We use 10 ml syringes as air cylinders in a school kit. Each barrel is held on a wooden strip, at least 39 mm wide, by a pair of identical holders. Design that holder.

The barrel is 17.4 mm in diameter, and its axis must run 18 mm above the wood. One holder of each pair stands against the barrel's flange, which takes the thrust under pressure. Under suction the pair has only its grip to keep the barrel from sliding, against 10 N along the axis. Keep each holder within 12 mm along the barrel.

Pupils press the barrel in from above by hand and must be able to pull it out again. They fit the holder to the wood with a screwdriver, also from above. The kit is used in dry classrooms. With three cylinders in a kit and 3,000 kits a year, we need 18,000.

Holding by grip alone, yet opening by hand, calls for a spring. The clip is one strip of hard spring steel, 0.6 mm thick and 8.5 mm wide, blanked, formed and zinc plated. Within four hours of plating it is baked overnight at about 200 °C, because the hydrogen that plating leaves in hard steel can crack a clip under load. At 18,000 a year a blanking die pays.

Each jaw follows the barrel from 42° below its middle to 35° above, so it holds the barrel down as well as sideways. The mouth narrows to about 12 mm, and lips 3.5 mm long slope outwards to guide the barrel in. The bends have a 2.4 mm inside radius, four times the thickness, because hard strip cracks in tight bends.

The heels are bent 5.5° further than they sit, which should give about 17 N a jaw, to be tested. Four jaws then hold 4 × 17 × 0.15 = 10.2 N. The foot is flat for about 14 mm round a 3.2 mm hole, so one screw goes in through the open mouth.

The model, in CadQuery:

```python
"""Syringe clip."""

from math import cos, radians, sin
import cadquery as cq

SCREW_CLEAR = 3.2
BARREL_D = 17.4
SYRINGE_Z = 18
SYRINGE_CLIP = dict(d=BARREL_D, h=SYRINGE_Z, w=8.5, t=0.6, bend=2.4, lip=3.5, flare=25, free=5.5)
CLIP_FOOT_ANGLE, CLIP_WRAP, CLIP_FLAT, CLIP_CORNER, CLIP_BITE = 135, (42, 35), 0.7, 1.5, 0.04


def polar(r, angle):
    return r * cos(radians(angle)), r * sin(radians(angle))


def strip_section(steps, t):
    """The section of a bent strip. Its underside starts along x; steps are (straight, angle, inside radius), and a positive angle bends up."""
    section, heading = cq.Workplane("YZ"), 0
    # out along the underside
    for straight, angle, radius in steps:
        section = section.polarLine(straight, heading)
        if angle:
            chord = 2 * (radius + (t if angle > 0 else 0)) * sin(radians(abs(angle) / 2))
            section = section.tangentArcPoint(polar(chord, heading + angle / 2))
            heading += angle
    # across the tip and back along the upper side
    section = section.polarLine(t, heading + 90)
    for straight, angle, radius in reversed(steps):
        if angle:
            chord = 2 * (radius + (0 if angle > 0 else t)) * sin(radians(abs(angle) / 2))
            section = section.tangentArcPoint(polar(chord, heading - angle / 2 + 180))
            heading -= angle
        section = section.polarLine(straight, heading + 180)
    return section.close()


def clip_steps(d, h, t, bend, lip, flare, **_):
    """One jaw of a clip, from the middle of its foot: foot, leg, waist, wrap and lip."""
    r, wrap = bend + t / 2, d / 2 - CLIP_BITE + t / 2
    below, above = CLIP_WRAP
    waist = cq.Vector(polar(wrap + r, -below)) + cq.Vector(0, h) - cq.Vector(polar(CLIP_FLAT, 90 - below))
    leg_top = waist + cq.Vector(polar(r, CLIP_FOOT_ANGLE + 90))
    heel = cq.Vector(0, t / 2 + r) + cq.Vector(polar(r, CLIP_FOOT_ANGLE - 90))
    leg = (leg_top.y - heel.y) / sin(radians(CLIP_FOOT_ANGLE))
    foot = leg_top.x - polar(leg, CLIP_FOOT_ANGLE)[0] - heel.x
    return [(foot, CLIP_FOOT_ANGLE, bend), (leg, 90 - below - CLIP_FOOT_ANGLE, bend), (CLIP_FLAT, below + above, wrap - t / 2),
            (CLIP_FLAT, flare - 90 - above, bend), (lip, 0, 0)]


size = SYRINGE_CLIP

jaw = strip_section(clip_steps(**size), size["t"]).extrude(size["w"] / 2, both=True)
# the two short edges at the end of the lip
jaw = jaw.edges("not |X").edges(">Z").fillet(CLIP_CORNER)

screw_hole = cq.Workplane("XY").circle(SCREW_CLEAR / 2).extrude(size["t"])
result = jaw.mirror("XZ", union=True).cut(screw_hole)
```
